This hollow pivot joins a robot's rear axle box to its hull and lets the box roll 15° each way. The box has a 50.3 mm hole for it, and six M8 threads on an 88 mm circle. Measured from the box's flat mounting face, the hull's face is 13 mm away, two 50 mm bushes, each 24.9 mm long with its collar, have their outer collar faces at 8.1 and 61.9 mm, and a thrust washer of 43.3 mm bore and 4.8 mm thickness must be held behind the second without clamping the bushes. The wheels load it with up to 2.6 kN, 62 mm on the box's side of that face, and with 1.1 kN lengthwise at ground level, 220 mm below its axis; two four-core motor leads need a clear way of at least 28 mm through it, mud must stay out of the hull, and 30 are made a year.

The leads set the inside and the bushes the outside: a 32 mm bore in a 49.95 mm journal. The weakest loaded section is the O-ring groove, 46.6 mm across, where 2.6 kN on 80 mm and 1.1 kN on 220 mm give 450 N m / 7,726 mm³ = 58 MPa. Tempered 42CrMo4 is far stronger, and it makes a hard-wearing journal and a sound thin thread.

An 8 mm flange, 110 mm across, takes six M8 screws. They are countersunk, because only 5 mm is left between flange and hull. A short spigot behind the flange centres it in the box.

The journal ends in a shoulder at 62 mm. The washer is clamped against that shoulder by a lock nut on M40 × 1.5, so the bushes keep 0.2 mm of play. The nut must be self-locking, because the thread has no keyway for a tab washer. The groove lies inside the first bush, where its O-ring stops mud.

It is turned in two chuckings, drilled, and zinc plated.

CAD program (CadQuery, mm):

```python
"""Trunnion."""

import cadquery as cq

T48 = 4.76
RUN = 0.05
CLEAR = {3: 3.4, 4: 4.5, 5: 5.5, 6: 6.6, 8: 9, 10: 11}

TRUNNION_D, TRUNNION_BORE, TRUNNION_FLANGE = 50, 32, 8
PIVOT_GROOVE = (46.6, 18, 21)
PIVOT_L = 44
PIVOT_COLLAR = 4.9
LOCK_FLATS = 43

TRUNNION_JOURNAL = TRUNNION_FLANGE + PIVOT_L + 2 * PIVOT_COLLAR + 0.2
TRUNNION_THREAD, TRUNNION_RELIEF, TRUNNION_NUT = 40, 2.5, 9  # M40 x 1.5, for a self-locking KM8 nut


def trunnion_thread(hub):
    """Where the thread starts and ends, behind a washer or hub of that length."""
    return TRUNNION_JOURNAL + hub - 0.5, TRUNNION_JOURNAL + hub + TRUNNION_NUT + 0.5


hub = T48

r, bore, thread = (TRUNNION_D - RUN) / 2, TRUNNION_BORE / 2, TRUNNION_THREAD / 2
root, near, far = PIVOT_GROOVE
start, end = trunnion_thread(hub)
seat, relief = LOCK_FLATS / 2, start - TRUNNION_RELIEF

profile = [
    (bore, -4 + 1.5), (bore + 1.5, -4),
    (r - 0.6, -4), (r, -4 + 0.6),
    (r, 0), (55, 0),
    (55, TRUNNION_FLANGE - 0.5), (55 - 0.5, TRUNNION_FLANGE),
    (r, TRUNNION_FLANGE),
    (r, near), (root / 2, near), (root / 2, far), (r, far),
    (r, TRUNNION_JOURNAL - 0.4), (r - 0.4, TRUNNION_JOURNAL),
    (seat, TRUNNION_JOURNAL),
    (seat, relief - 0.6), (seat - 0.6, relief),
    (thread - 1.2, relief), (thread - 1.2, start), (thread, start),
    (thread, end - 1.2), (thread - 1.2, end),
    (bore + 1.5, end), (bore, end - 1.5),
]

result = (
    cq.Workplane("XZ")
    .polyline(profile)
    .close()
    .revolve(360, (0, 0, 0), (0, 1, 0))
    .copyWorkplane(cq.Workplane("XY", origin=(0, 0, TRUNNION_FLANGE)))
    .polarArray(88 / 2, 0, 360, 6)
    .cskHole(CLEAR[8], 18, 90)
)
```
